An electrical cabinet on a mobile robot needs a removable wall that also lets it breathe. It fills an opening 380 mm wide and 428 mm high; taking the middle of the lower edge as datum, M4 countersunk screws enter the posts 175 mm to each side at heights of 48 and 358 mm, and their heads must lie flush. A 92 mm fan with four M4 screws on an 82.5 mm square hangs on the inside, centred 308 mm up, and blows out, so air must come in low down. Fingers must stay out of the fan, the wall must be earthed because there is 230 V in the cabinet, one person takes the wall off by hand, and 200 are made a year.

The flush screws decide the sheet. An M4 countersink 9 mm across goes 2.2 mm deep and would break through a 2 mm sheet, so I take 3 mm. In 5052 aluminium the panel weighs about 1.3 kg, which is light enough to lift off with one hand.

It is laser cut flat, countersunk and powder coated white, with no bends. The coating insulates the panel from the posts, so it needs an earth strap of its own. Before it is coated, an M5 aluminium stud 10 mm long is welded to the inside for the strap, 158 mm up and 110 mm left of the middle as seen from outside, and its thread is masked. At 379 mm wide it leaves half a millimetre at each side of the opening.

Ten slots of 68 × 4 mm at a pitch of 7 mm lie in front of the fan, and the same field is repeated 80 mm up for the inlet. A finger can't pass through a 4 mm slot, but its tip can reach in a little. The fan's rotor starts 2 mm behind the 3 mm sheet, so from the outer face there are only 5 mm. Eight slots 5 mm wide would open the same area, but ISO 13857 asks for 10 mm between such a slot and the blades, and they would miss this by 5 mm. For slots up to 4 mm wide 2 mm is enough. The slots end short of the fan's screws. Each field opens about 2,700 mm², roughly half of what the fan sweeps, so the airflow must be measured. A notch 60 mm wide and 10 mm high in the lower edge gives the fingers a hold.

CAD program (build123d, mm):

```python
"""Service panel."""

from build123d import *

CLEAR = {2.5: 2.9, 3: 3.4, 4: 4.5, 5: 5.5, 6: 6.6, 8: 9, 10: 11}  # ISO 273 medium
SUNK_HEAD = 2.24  # ISO 10642 head, in diameters
DECK_Z, PANEL_Z = 810, 382
SIDE_T = 3
PANEL_GAP = 0.5
CABINET_FLAT = 190
POST_X = 175
PANEL_SCREW_Z = (430, 740)
FAN_Z = 690
FAN_HOLES = 82.5
EARTH_STUD, EARTH_STUD_L = (-110, 158), 10  # M5, aluminium


def corners_of(length, width, x=0, y=0):
    return [(x + a * length / 2, y + b * width / 2) for a in (-1, 1) for b in (-1, 1)]


def rod(d, z0, z1, at=((0, 0),), plane=Plane.XY, mode=Mode.ADD):
    """Round bosses from z0 to z1 above a plane."""
    with BuildSketch(plane.offset(z0)) as sketch:
        with Locations(*at):
            Circle(d / 2)
    extrude(sketch.sketch, amount=z1 - z0, dir=plane.z_dir, mode=mode)


def bore(d, z0, z1, at=((0, 0),), plane=Plane.XY):
    rod(d, z0, z1, at, plane, Mode.SUBTRACT)


def slab(length, width, z0, z1, at=((0, 0),), r=0, plane=Plane.XY, mode=Mode.ADD):
    """Rectangular pads from z0 to z1 above a plane, with corner radius r."""
    with BuildSketch(plane.offset(z0)) as sketch:
        with Locations(*at):
            RectangleRounded(length, width, r) if r else Rectangle(length, width)
    extrude(sketch.sketch, amount=z1 - z0, dir=plane.z_dir, mode=mode)


def countersink(d, places, depth, below=0):
    """Seats for ISO 10642 screws whose heads lie `below` the face."""
    with Locations(*places), Locations(Rot(0, 0, 45)):
        CounterSinkHole(CLEAR[d] / 2, SUNK_HEAD * d / 2 + below, depth, 90)


PANEL_HOLES = [(s * POST_X, z - PANEL_Z) for s in (-1, 1) for z in PANEL_SCREW_Z]


def make_side_panel():
    high = DECK_Z - PANEL_Z
    with BuildPart() as panel:
        slab(2 * (CABINET_FLAT - PANEL_GAP), high, 0, SIDE_T, [(0, high / 2)], 1)
        countersink(4, [(x, y, SIDE_T) for x, y in PANEL_HOLES], SIDE_T)  # flush screws with white heads
    return panel.part


with BuildPart() as panel:
    add(make_side_panel())
    bore(CLEAR[4], 0, SIDE_T, corners_of(FAN_HOLES, FAN_HOLES, 0, FAN_Z - PANEL_Z))
    with BuildSketch():  # air out at the fan, in below
        with Locations((0, FAN_Z - PANEL_Z), (0, 80)):
            with GridLocations(0, 7, 1, 10):
                SlotOverall(68, 4)  # no wider, as the fan's rotor is only 5 mm from the outer face
        SlotOverall(60, 20)  # finger notch
    extrude(amount=SIDE_T, mode=Mode.SUBTRACT)
    rod(5, -EARTH_STUD_L, 0, [EARTH_STUD])  # welded on inside before coating, thread masked

result = panel.part
```
